- Fixed on a gripper's sliding jaw, it couples the jaw to a central pinion. Two per gripper, 1,200 a year.
- Datum: jaw's middle, heights from the floor of its cross groove.
- Jaw: groove 6 mm wide, 1.17 deep; central bore 5 mm, 1.5 deep; an M3 screw from below reaches height 4.7.
- Housing: the part passes through a window 17 long and 9.4 wide, whose top is at height 3.7. The window's ends, flat over 6 mm between corners of 1.7 mm radius, stop the jaw 5.5 mm each way. Above it there is room for 12.4 mm of length.
- Pinion: 18 teeth, module 0.5, 20 degrees, axis 9 mm beside the middle, heights 4.25 to 7.15. Play 0.025 mm.
- On top, at height 7.4, sits a rider with a 4 mm spigot, 1 high, and two M1.6 screws 8 mm apart along the travel.
- Load: 396 N along the travel at height 14.1.
- Greased.

Teeth and stop faces must resist wear, so I use 16MnCr5: milled from bar, teeth cut, case hardened, then foot and pilot ground true to the teeth.

The foot, 5.98 mm long and 6 wide, fits the cross groove and carries the thrust. A 4.98 mm pilot under it fixes the depth of mesh. In the 17 mm window the foot's own ends act as the stop, 5.5 mm each way.

The toothed bar is 12 mm long. The pitch point moves 5.5 mm from the middle, so 0.5 mm of rack is left at the stop. It is 3.4 mm thick and covers the pinion's full width.

The high load tries to tip the foot: 396 x 14.1 / 2.99 = 1.9 kN at the central screw. That screw must be tightened to more than this. With the pilot, its M3 thread engages over 5.9 mm.

CAD program (FreeCAD, mm):

```python
"""Rack. The origin lies in the jaw's middle, 8.8 below the floor of its cross groove; the teeth look toward +y."""

import math
import FreeCAD as App
import Part
from FreeCAD import Vector

LEAD = 0.3  # lead-in chamfer
SLIP = 0.02
JAW_Y = 9
KEY_W, KEY_Z = 6, 8.8  # cross groove that clocks and drives the rack's foot
RACK_PILOT_D = 5
RACK_PILOT_H = 1.2
MODULE, PRESSURE_ANGLE, BACKLASH = 0.5, 20, 0.025
PINION_TEETH = 18
PINION_R = MODULE * PINION_TEETH / 2
RACK_L, RACK_BACK, RACK_Z, RACK_GAPS = 12, 3.5, (12.8, 16.2), 9
RACK_LINE = JAW_Y - PINION_R  # pitch line, from the jaw's middle
FOOT_L, FOOT_W = KEY_W - SLIP, 6
SPIGOT_D = 4
SPIGOT_SEAT = 1.2
RIDER_SPAN = 8
RIDER_SCREW = 1.6
SMALL_LEAD = 0.2


def bore(shape, p, d, depth, lead=0):
    """A flat-bottomed hole down from p, with a lead-in."""
    shape = shape.cut(Part.makeCylinder(d / 2, depth, p - Vector(0, 0, depth)))
    if lead:
        shape = shape.cut(Part.makeCone(d / 2, d / 2 + lead, lead, p - Vector(0, 0, lead)))
    return shape


def block(xs, ys, zs):
    """A box between the given limits."""
    return Part.makeBox(xs[1] - xs[0], ys[1] - ys[0], zs[1] - zs[0], Vector(xs[0], ys[0], zs[0]))


def both(size):
    return -size / 2, size / 2


def spigot(p, d, height):
    """A pilot with a lead-in, which hangs under p."""
    r = (d - SLIP) / 2
    pilot = Part.makeCylinder(r, height - LEAD, p - Vector(0, 0, height - LEAD))
    return pilot.fuse(Part.makeCone(r - LEAD, r, LEAD, p - Vector(0, 0, height)))


tooth_pitch, slope = math.pi * MODULE, math.tan(math.radians(PRESSURE_ANGLE))
gap = (tooth_pitch + BACKLASH) / 4

foot = block(both(FOOT_L), both(FOOT_W), (KEY_Z, RACK_Z[0]))
pilot = spigot(Vector(0, 0, KEY_Z), RACK_PILOT_D, RACK_PILOT_H)

bar = block(both(RACK_L), (-RACK_BACK, RACK_LINE + MODULE), RACK_Z)
for i in range(RACK_GAPS):
    x = (i - (RACK_GAPS - 1) / 2) * tooth_pitch
    points = [
        Vector(x + s * (gap + h * slope), RACK_LINE + h, RACK_Z[0])
        for s, h in ((-1, -1.25 * MODULE), (1, -1.25 * MODULE), (1, MODULE), (-1, MODULE))
    ]
    profile = Part.Face(Part.makePolygon(points + points[:1]))
    bar = bar.cut(profile.extrude(Vector(0, 0, RACK_Z[1] - RACK_Z[0])))

rack = bar.fuse(foot).fuse(pilot).removeSplitter()

top = Vector(0, 0, RACK_Z[1])
rack = bore(rack, top, SPIGOT_D, SPIGOT_SEAT, SMALL_LEAD)
rack = bore(rack, top, 3, RACK_Z[1] - KEY_Z + RACK_PILOT_H)
for x in both(RIDER_SPAN):
    rack = bore(rack, Vector(x, 0, RACK_Z[1]), RIDER_SCREW, RACK_Z[1] - RACK_Z[0])

result = rack.removeSplitter()
Part.show(result)
```
